Design the threaded fitting that carries a nitrile suction cup on a sheet-handling robot, 5,000 a year, in a cheap product exposed to drawing oil. Measured down from its port face, it takes a 12 mm long hollow G3/8 stud (ISO 228-1) whose washer seals on a flat ring 17 to 20 mm across; a slim 19 mm spanner, 6 mm thick, must grip it above the rubber, which starts at 15 mm; and the rubber, moulded round its lower end, has a collar 30 mm across, a lip that spreads to 60 mm across at 36 mm, and an inner working face at 28.5 mm, with an 8.3 mm suction hole that meets the fitting at 22 mm. The moulding tool shuts on bare rings at 15.7 mm, out to 23 mm across, and at the end of the suction hole; the fitting passes vacuum from a 6 mm bore, takes 15 N m of tightening, and must hold the rubber against a 320 N pull and against turning.

The fitting has to join a stud to rubber and let air through, so it is one turned piece with a port above and a keyed foot below. Free-cutting steel bar suits 5,000 a year; a heading die would not pay.

The 21 mm barrel leaves the washer its full ring. Thread runs 14.5 mm deep, 12.5 mm of it full, for the 12 mm stud. Two flats, 18.85 mm across and 6.5 mm high, leave 1.09 mm of wall over the thread, which sees about 28 MPa of shear at 15 N m.

The foot is 25 mm across, which leaves 2.5 mm of rubber round it. A groove down to 17 mm locks a ring of rubber above a 3 mm flange, and four 2.5 mm holes let rubber through to stop turning. The flange's underside alone would carry 320 N at 0.93 MPa.

A 6 mm passage matches the supply bore. The outside is zinc plated, but the foot is blasted, phosphated and coated, because nitrile bonds less reliably to zinc plating.

The model, in FreeCAD:

```python
"""Support, port face up. Heights are measured from the cup's free lip, 36 mm below the port face."""

import math
import FreeCAD as App
import Part
from FreeCAD import Vector

HEIGHT = 36
PORT_D = 16.662
PORT_DRILL = 15.25
MOUTH_D = 17
THREAD_DEPTH = 14.5  # 12.5 of full thread for the standard's 12 mm stud, and the tap's lead
PORT_DEPTH = 16.6  # to the end of the drill's full diameter
DRILL_POINT = 140
BARREL_D = 21
BARREL_CHAMFER = 0.4
SPANNER = 19  # DIN 475; the flats are low, so it is a slim one
FLATS = SPANNER - 0.15
FLATS_Z = 25
FLATS_H = 6.5
ROOT_R = 0.2
SHOULDER_Z = 20.3  # the foot's top; the mould shuts on its bare inner ring
FOOT_Z = 11.5
FOOT_D = 25
FOOT_CHAMFER = 0.3
KEY_D = 17  # groove that locks a ring of rubber above the foot's flange
KEY_Z = 14.5
KEY_W = 3.5
KEY_HOLES = 4  # the rubber runs through the flange, and keys the cup against turning
KEY_HOLE_D = 2.5
KEY_CIRCLE_D = 20
SEAT_Z = 14  # bottom of the suction hole, on which the mould's pin shuts
SEAT_D = 11  # counterbore, lined with rubber
PASSAGE_D = 6  # from the bottom of the suction hole to the port, its inner end
PASSAGE_CHAMFER = 0.2


def drill_cone(d):
    """Height of the point of a drill."""
    return d / 2 / math.tan(math.radians(DRILL_POINT / 2))


def make_support_body():
    """The support's outside, which is also its seat in the rubber."""
    # Flange, keying groove, shoulder and barrel
    foot_r = FOOT_D / 2
    barrel_r = BARREL_D / 2
    foot = Part.makePolygon([Vector(x, 0, z) for x, z in (
        (0, HEIGHT),
        (0, SEAT_Z),
        (SEAT_D / 2, SEAT_Z),
        (SEAT_D / 2, FOOT_Z + PASSAGE_CHAMFER),
        (SEAT_D / 2 + PASSAGE_CHAMFER, FOOT_Z),
        (foot_r - FOOT_CHAMFER, FOOT_Z),
        (foot_r, FOOT_Z + FOOT_CHAMFER),
        (foot_r, KEY_Z - FOOT_CHAMFER),
        (foot_r - FOOT_CHAMFER, KEY_Z),
        (KEY_D / 2, KEY_Z),
        (KEY_D / 2, KEY_Z + KEY_W),
        (foot_r - FOOT_CHAMFER, KEY_Z + KEY_W),
        (foot_r, KEY_Z + KEY_W + FOOT_CHAMFER),
        (foot_r, SHOULDER_Z - FOOT_CHAMFER),
        (foot_r - FOOT_CHAMFER, SHOULDER_Z),
        (barrel_r + ROOT_R, SHOULDER_Z),
    )])
    bulge = ROOT_R * (1 - math.sqrt(0.5))
    root = Part.Arc(
        Vector(barrel_r + ROOT_R, 0, SHOULDER_Z),
        Vector(barrel_r + bulge, 0, SHOULDER_Z + bulge),
        Vector(barrel_r, 0, SHOULDER_Z + ROOT_R),
    ).toShape()
    barrel = Part.makePolygon([
        Vector(barrel_r, 0, SHOULDER_Z + ROOT_R),
        Vector(barrel_r, 0, HEIGHT - BARREL_CHAMFER),
        Vector(barrel_r - BARREL_CHAMFER, 0, HEIGHT),
        Vector(0, 0, HEIGHT),
    ])
    section = Part.Face(Part.Wire(foot.Edges + [root] + barrel.Edges))
    body = section.revolve(Vector(0, 0, 0), Vector(0, 0, 1), 360)

    # Keying holes through the flange
    for i in range(KEY_HOLES):
        angle = 2 * math.pi * i / KEY_HOLES
        centre = Vector(KEY_CIRCLE_D / 2 * math.cos(angle), KEY_CIRCLE_D / 2 * math.sin(angle), FOOT_Z)
        body = body.cut(Part.makeCylinder(KEY_HOLE_D / 2, KEY_Z - FOOT_Z, centre))
    return body


support = make_support_body()

# G3/8 port with its countersunk mouth and the tap drill's run-out
mouth_h = (MOUTH_D - PORT_D) / 2
point_h = drill_cone(PORT_DRILL)
support = support.cut(Part.makeCylinder(PORT_D / 2, THREAD_DEPTH, Vector(0, 0, HEIGHT - THREAD_DEPTH)))
support = support.cut(Part.makeCone(PORT_D / 2, MOUTH_D / 2, mouth_h, Vector(0, 0, HEIGHT - mouth_h)))
support = support.cut(Part.makeCylinder(PORT_DRILL / 2, PORT_DEPTH, Vector(0, 0, HEIGHT - PORT_DEPTH)))
support = support.cut(Part.makeCone(0, PORT_DRILL / 2, point_h, Vector(0, 0, HEIGHT - PORT_DEPTH - point_h)))

# Air passage through the foot
support = support.cut(Part.makeCylinder(PASSAGE_D / 2, HEIGHT))
support = support.cut(
    Part.makeCone(PASSAGE_D / 2 + PASSAGE_CHAMFER, PASSAGE_D / 2, PASSAGE_CHAMFER, Vector(0, 0, SEAT_Z))
)

flat_w = BARREL_D - FLATS
for x in (FLATS / 2, -FLATS / 2 - flat_w):
    support = support.cut(Part.makeBox(flat_w, BARREL_D, FLATS_H, Vector(x, -BARREL_D / 2, FLATS_Z)))

result = support.removeSplitter()
Part.show(result)
```
